- Job: disposable liquid holder for a hand pipette; draws, holds and delivers up to 200 µL.
- Datum: the mouth face.
- Pipette cone: 4.75 mm across at its end, which stops 7 mm in; widens 0.07 mm on the diameter per mm toward the mouth. The joint must be airtight.
- Ejector: presses on the mouth face on a 6.4 mm circle, up to 30 N.
- Rack: hangs in a 5.8 mm hole, holes 9 mm apart, 50 mm free below the deck.
- Push onto the cone: under 50 N.
- Reach: 40 mm into a 6 mm tube; last 12 mm into a 2.5 mm opening.
- 200 µL drawn in a second with at most 2 kPa.
- Levels of 10, 50 and 100 µL readable by eye.
- Under 0.35 g; steam at 121 °C; ethanol and dilute bleach.
- 50 million a year, used once.

Steam, clarity and low mass point to medical polypropylene, injection moulded in an unsplit cavity so that no seam runs down the point. Everything must then draw along the axis: the bore narrows all the way, and the volume marks are 0.08 mm steps instead of ribs.

The socket taper is 5.2 mm at the mouth, giving 0.04 mm of press at the cone's end. Only the thin neck, with a wall of 0.45 to 0.57 mm, takes that press. A relief keeps the thick collar off the cone, since full contact there would add about 60 N to the push. A light guide band near the mouth limits rocking.

The 5.65 mm barrel passes the rack hole and a sloped shoulder stops and centres it. The 7.5 mm bead leaves 1.5 mm to the next tip, and the flat rim takes the ejector.

The 51 mm length hangs 45 mm below the deck. A 0.45 mm orifice needs about 1.5 kPa; 0.35 mm would exceed the limit.

The part in build123d (millimetres):

```python
"""Tip."""

from math import radians, tan
from build123d import *

LENGTH = 51
DRAFT = tan(radians(0.5))
BEAD_D, BEAD_LENGTH = 7.5, 1.2
COLLAR_D, COLLAR_END = 7, 5.6
SHOULDER_D, SHOULDER_END = 6.3, 6.3
BARREL_D, BARREL_END = 5.65, 17.3  # keeps over 0.1 of play in the 5.8 rack hole when the pipette's cone swells it
LEDGE_LENGTH = 0.4
CONE_D, POINT_D = 4.95, 0.85
COLLAR_EDGE, NECK_BLEND, POINT_EDGE = 0.2, 0.8, 0.1
RING_100, RING_50, RING_10 = (20.5, 4.5), (26.2, 3.85), (38.3, 2.3)
RING_WIDTH, RING_STEP = 0.15, 0.08  # height
PANEL_ANGLE = 40
PANEL_DEPTH, PANELS = 0.15, 2
SOCKET_D, SOCKET_TAPER, SOCKET_DEPTH = 5.2, 0.07, 10  # fits the pipette's cone, taper on the diameter; hold to 0.03, which moves the seat 0.4
LEAD_IN_D, LEAD_IN_LENGTH = 5.7, 0.5
GUIDE_END, GUIDE_EASE = 1.2, 0.03  # over the taper's diameter: this stiff band only steadies the tip
RELIEF_START, RELIEF_END, RELIEF = 2.6, 5.6, 0.1  # over the taper's diameter; the bore still narrows all the way, so the core draws
SEAL_START = 6  # from here on the socket is the plain taper
BORE_LEDGE, BORE_100, BORE_50, BORE_10 = 4.1, 3.65, 2.95, 1.46
BORE_WAIST = 1.92  # midway between the 50 and 10 µL rings
ORIFICE_D = 0.45


def collar_r(x):
    return COLLAR_D / 2 - DRAFT * (x - BEAD_LENGTH)


def socket(x, ease=0):
    return x, (SOCKET_D - SOCKET_TAPER * x + ease) / 2


def make_bore():
    """Lead-in, guide band, relief, seal band and liquid passage, open to the orifice."""
    (x_100, _), (x_50, _), (x_10, _) = RING_100, RING_50, RING_10
    with BuildPart() as bore:
        with BuildSketch():
            with BuildLine():
                upper = Polyline((0, 0), (0, LEAD_IN_D / 2), socket(LEAD_IN_LENGTH, GUIDE_EASE), socket(GUIDE_END, GUIDE_EASE),
                                 socket(RELIEF_START, RELIEF), socket(RELIEF_END, RELIEF), socket(SEAL_START), socket(SOCKET_DEPTH),
                                 (BARREL_END, BORE_LEDGE / 2), (x_100, BORE_100 / 2), (x_50, BORE_50 / 2))
                waist = ThreePointArc(upper @ 1, ((x_50 + x_10) / 2, BORE_WAIST / 2), (x_10, BORE_10 / 2))
                Polyline(waist @ 1, (LENGTH, ORIFICE_D / 2), (LENGTH, 0), (0, 0))
            make_face()
        revolve(axis=Axis.X)
    return bore.part


collar_end = (COLLAR_END, collar_r(COLLAR_END))
neck = (SHOULDER_END, BARREL_D / 2)
ledge_x = BARREL_END - LEDGE_LENGTH
barrel_end = (ledge_x, BARREL_D / 2 - DRAFT * (ledge_x - SHOULDER_END))
point = (LENGTH, POINT_D / 2)
bore = make_bore()

with BuildPart() as tip:
    # Bead, collar, shoulder, barrel and graduated cone
    with BuildSketch() as outside:
        with BuildLine():
            bead = ThreePointArc((0, COLLAR_D / 2), (BEAD_LENGTH / 2, BEAD_D / 2), (BEAD_LENGTH, COLLAR_D / 2))
            Polyline(bead @ 1, collar_end, (COLLAR_END, SHOULDER_D / 2), neck, barrel_end)
            step = TangentArc(barrel_end, (BARREL_END, CONE_D / 2), tangent=(1, -DRAFT))
            for x, d in (RING_100, RING_50, RING_10):
                cone = Line(step @ 1, (x - RING_WIDTH / 2, (d + RING_STEP) / 2))
                step = TangentArc(cone @ 1, (x + RING_WIDTH / 2, (d - RING_STEP) / 2), tangent=cone % 1)
            Polyline(step @ 1, point, (LENGTH, 0), (0, 0), bead @ 0)
        make_face()
        for corner, radius in ((collar_end, COLLAR_EDGE), (neck, NECK_BLEND), (point, POINT_EDGE)):
            fillet(outside.vertices().sort_by_distance(corner)[0], radius)
    revolve(axis=Axis.X)

    add(bore, mode=Mode.SUBTRACT)

    # Panels, running out through the shoulder
    for k in range(PANELS):
        with BuildSketch(Plane.XY.rotated((360 * k / PANELS - PANEL_ANGLE / 2, 0, 0))):
            with BuildLine():
                Polyline(*[(x, collar_r(x) - PANEL_DEPTH) for x in (BEAD_LENGTH, SHOULDER_END)],
                         (SHOULDER_END, BEAD_D / 2), (BEAD_LENGTH, BEAD_D / 2), close=True)
            make_face()
        revolve(axis=Axis.X, revolution_arc=PANEL_ANGLE, mode=Mode.SUBTRACT)

result = tip.part
```
